The arm of a welding positioner is a welded box that sticks out from an upright back plate and carries a turntable at its far end. This part is one of its two side walls. From the back plate's face and the deck's underside: the deck is 15 mm thick and runs 1,004 mm out; the box's floor has its underside 223 mm down and ends at a cross wall 527 mm out; a bar 22 mm deep closes the nose at 986 to 996 mm. Inside, a gusset reaches 110 mm out from the back plate. Three M10 screws in the back plate, 33 to 45 mm below the deck, must be reached with a torque wrench through the wall, and the opening gets a screwed-on cover. The 500 kg load can sit 860 mm out; the turntable, its bearing and the deck under them add 120 kg at 710 mm. Two walls share all this, and it reverses as the arm rolls over. Allow for 300 a year.

Half of 4,905 N at 860 mm makes this a cantilever, deep at its root and shallow under the turntable. I cut it by laser from 12 mm S235, 223 mm deep as far as the cross wall; beyond that the lower edge rises at 4° to a nose 25 mm deep.

The weak spot is the step, where 58 mm is left. Alone, the wall sees (2,450 × 333 + 590 × 183) / 6,820 = 135 MPa there, 58% of yield, and the deck helps. It must, as the load reverses: a swing of 270 MPa would soon crack the wall beside the cross wall's weld. With a 100 mm strip of the deck the section is 15,900 mm³ and the swing 116 MPa. At 80 MPa for 2 million swings, the class of a plate with a weld across it, and with a factor of 1.35 on the stress, that lasts 265,000 turnovers under full load, or 100 a working day for ten years. A 20 mm radius eases that corner.

For the wrench there is a 150 mm hole, centred 178 mm out and 104 down. That puts nearly all of it ahead of the gusset, so a hand passes in front, and leaves 29 mm of plate above it. Four M5 threads on a 170 mm circle take the cover.

The part in build123d (millimetres):

```python
"""Arm side. The back plate's face is x = -98, and the arm runs out toward -x.

y is the height above the workshop's floor; the deck's underside is y = 624.
"""

import math
from build123d import *

TABLE_X = -808  # the turntable's axis
DECK_Z = 639  # the top of the arm
PLATE_T = 15  # thickness of the deck, and of the column's plate behind the arm
PLATE_R = 294
RING_H = 67
RING_SINK = 3
RING_TOP = RING_H - RING_SINK
BACK_T = 22
ARM_BOTTOM = 401
ARM_BOX_X = -625
SIDE_T = 12
NOSE_H, NOSE_SLOPE, NOSE_R, KNEE_R = 25, 4, 8, 20
ACCESS_PCD = 170
ACCESS_AT = (-276, 520)
ACCESS_BORE = 150
BACK_X = -PLATE_T - RING_TOP + RING_SINK - BACK_T  # front face of the back plate
NOSE_X = TABLE_X - PLATE_R
ARM_TOP = DECK_Z - PLATE_T


def polar(radius, angle):
    return radius * math.cos(math.radians(angle)), radius * math.sin(math.radians(angle))


def circle_of(count, diameter, start=0):
    return [polar(diameter / 2, start + 360 * k / count) for k in range(count)]


def drill(points, diameter, start, depth):
    """Round holes from the level start, depth down; a negative depth goes up."""
    with Locations(*[(x, y, start - depth / 2) for x, y in points]):
        Cylinder(diameter / 2, abs(depth), mode=Mode.SUBTRACT)


def outline(points, plane=Plane.XY):
    """A polygon; a corner's third number is its radius."""
    with BuildSketch(plane) as shape:
        Polygon(*[p[:2] for p in points], align=None)
        for x, y, radius in (p for p in points if len(p) == 3):
            fillet(shape.vertices().sort_by_distance((x, y, 0))[0], radius)
    return shape.sketch


ACCESS_HOLES = circle_of(4, ACCESS_PCD)
ACCESS_TAPS = [(ACCESS_AT[0] + x, ACCESS_AT[1] + y) for x, y in ACCESS_HOLES]

knee = ARM_TOP - NOSE_H - (ARM_BOX_X - NOSE_X) * math.tan(math.radians(NOSE_SLOPE))
corners = [(BACK_X, ARM_TOP), (NOSE_X, ARM_TOP), (NOSE_X, ARM_TOP - NOSE_H, NOSE_R), (ARM_BOX_X, knee, KNEE_R), (ARM_BOX_X, ARM_BOTTOM),
           (BACK_X, ARM_BOTTOM)]
with BuildPart() as side:
    extrude(outline(corners), amount=SIDE_T)
    drill([ACCESS_AT], ACCESS_BORE, SIDE_T, SIDE_T)
    drill(ACCESS_TAPS, 5, SIDE_T, SIDE_T)

result = side.part
```
